Behind a 4 U rack panel, an enclosure must hold 8 kg of switchgear and the connectors that feed a machine, 60 a year, within an upright opening 451 mm wide and 177.8 mm high. From the centre of the panel's rear face, M3 panel screws sit at ±208 across and ±64 up; a breaker carrier, its web ending 62.5 mm back, takes side screws 74.5 mm back at heights of 25 and −11 mm, and a wire bar takes one 105 mm back at −53 mm. The rear wall carries a 272 mm long, 7.5 mm deep rail with relays 114 mm tall, which need 90 mm of wiring room in front, four rectangular connectors (opening 28 x 46, screws 32 x 64), five 16 mm round sockets and an M5 earth stud, while air rises through separate covers above and below.

Depth comes first: 62.5 for the breakers, 90 for wiring, 114 for relays, 7.5 for the rail and the wall make 275 mm, so I take 280. At 434 x 170 mm the box clears the uprights by 8.5 mm a side.

Two sides and the back are one strip of 1.2 mm steel with four bends. Top and bottom stay open for the vented covers, which also gives the fitter access from both sides.

The strip's ends turn in by 17 mm behind the panel and take clinch nuts for the M3 screws. The box and its covers add about 3 kg to the gear's 8. With these 11 kg centred 150 mm back, each upper screw pulls 108 × 150 / 128 / 2 = 63 N.

On the back, power connectors stand in a block at one side and the round sockets in a column at the other, 30 mm apart. The rail lies between them. Side holes of 3.2 mm take the tapping screws of the covers, carrier and bar.

CAD program (CadQuery, mm):

```python
"""Distribution box."""

import cadquery as cq

PANEL_T = 3
CLEAR = {2.9: 3.2, 3: 3.4, 4: 4.5, 5: 5.5, 6: 6.6, 10: 11, 12: 13.5}
CLINCH = {3: (4.2, 6.3, 1.5), 4: (5.4, 7.9, 2), 5: (6.4, 8.7, 2), 6: (8.7, 11, 4)}  # shank, body, height
BUSH_PLAY = 0.3  # of a threaded bush in its panel hole
ROUND_SOCKET_D = 16
THIN_T = 1.2
BOX_FLANGE = 17
BOX_NUT_INSET = 9
COVER_SCREW = 10
COVER_INSET = 16
RAIL_DEEP = 7.5
NOSE_Z = 62
NOSE_PROUD = 6
RAIL_Z = PANEL_T + NOSE_PROUD - NOSE_Z
PDU_BOX = (434, 170, 280)
PDU_SCREWS = 64
BREAKERS_AT = (26, 7)
BRIDGE_SCREWS = (18, 14)
GEAR_RAIL_L = 272
RAIL_END = 15
GEAR_RAIL_X = 36
PDU_STUD_AT = (-108, -15)
LACING_BAR_AT = (-67, -105)
PDU_CONNECTORS = [("Feed inlet", -185, -38), ("Pump outlet", -135, -38), ("Branch outlet", -135, 38), ("Branch outlet", -185, 38)]
PDU_SOCKETS = [(piece, 202, 30 * (k - 2)) for k, piece in enumerate(["Stop loop socket"] * 4 + ["Control power socket"])]
SOCKET_CUT = (28, 46)
SOCKET_HOLES = (32, 64)


def corners(w, h, x=0, y=0):
    return [(x + i * w / 2, y + j * h / 2) for i in (-1, 1) for j in (-1, 1)]


def socket_screws(places):
    return [p for *_, x, y in places for p in corners(*SOCKET_HOLES, x, y)]


def rail_holes(length, x=0, y=0):
    return [(x + s * (length / 2 - RAIL_END), y) for s in (-1, 0, 1)]


def box_fixings(size, y):
    return [(s * (size[0] / 2 - BOX_NUT_INSET), h) for s in (-1, 1) for h in sorted({-y, y})]


def cover_screws(size):
    """Where the covers' screws stand in a box's side walls: y, z."""
    return corners(size[1] - 2 * COVER_SCREW, size[2] - 2 * COVER_INSET, 0, -size[2] / 2)


def box_wall(size):
    """Sides and back of a box in one strip, with flanges turned in behind the panel."""
    w, h, d = size
    middle = cq.Workplane("XY", origin=(0, 0, -d / 2))
    inside = middle.box(w - 2 * THIN_T, h, d - 2 * THIN_T).edges("|Y").fillet(THIN_T)
    mouth = cq.Workplane("XY").box(w - 2 * BOX_FLANGE, h, 4 * THIN_T)
    return middle.box(w, h, d).edges("|Y").fillet(2 * THIN_T).cut(inside).cut(mouth)


BRIDGE_Z = RAIL_Z - RAIL_DEEP
BRIDGE_HOLES = [(BREAKERS_AT[1] + s * BRIDGE_SCREWS[0], BRIDGE_Z - BRIDGE_SCREWS[1]) for s in (-1, 1)]
LACING_BAR_HOLE = (LACING_BAR_AT[0] + BRIDGE_SCREWS[1], LACING_BAR_AT[1])

front = cq.Workplane("XY")
back = cq.Workplane("XY", origin=(0, 0, -PDU_BOX[2]))
side = cq.Workplane("YZ")

openings = (
    back.pushPoints([(x, y) for _, x, y in PDU_CONNECTORS])
    .rect(*SOCKET_CUT)
    .extrude(THIN_T, both=True)
    .edges("|Z")
    .fillet(2)
)

box = (
    box_wall(PDU_BOX)
    .copyWorkplane(front)
    .pushPoints(box_fixings(PDU_BOX, PDU_SCREWS))
    .circle(CLINCH[3][0] / 2)
    .cutBlind(THIN_T, both=True)
    .copyWorkplane(back)
    .pushPoints(rail_holes(GEAR_RAIL_L, GEAR_RAIL_X))
    .circle(CLINCH[4][0] / 2)
    .cutBlind(THIN_T, both=True)
    .cut(openings)
    .copyWorkplane(back)
    .pushPoints(socket_screws(PDU_CONNECTORS))
    .circle(CLINCH[3][0] / 2)
    .cutBlind(THIN_T, both=True)
    .copyWorkplane(back)
    .pushPoints([(x, y) for _, x, y in PDU_SOCKETS])
    .circle((ROUND_SOCKET_D + BUSH_PLAY) / 2)
    .cutBlind(THIN_T, both=True)
    .copyWorkplane(back)
    .pushPoints([PDU_STUD_AT])
    .circle(5 / 2)
    .cutBlind(THIN_T, both=True)
    .copyWorkplane(side)
    .pushPoints([*cover_screws(PDU_BOX), *BRIDGE_HOLES, LACING_BAR_HOLE])
    .circle(CLEAR[2.9] / 2)
    .cutBlind(PDU_BOX[0], both=True)
)

result = box
```
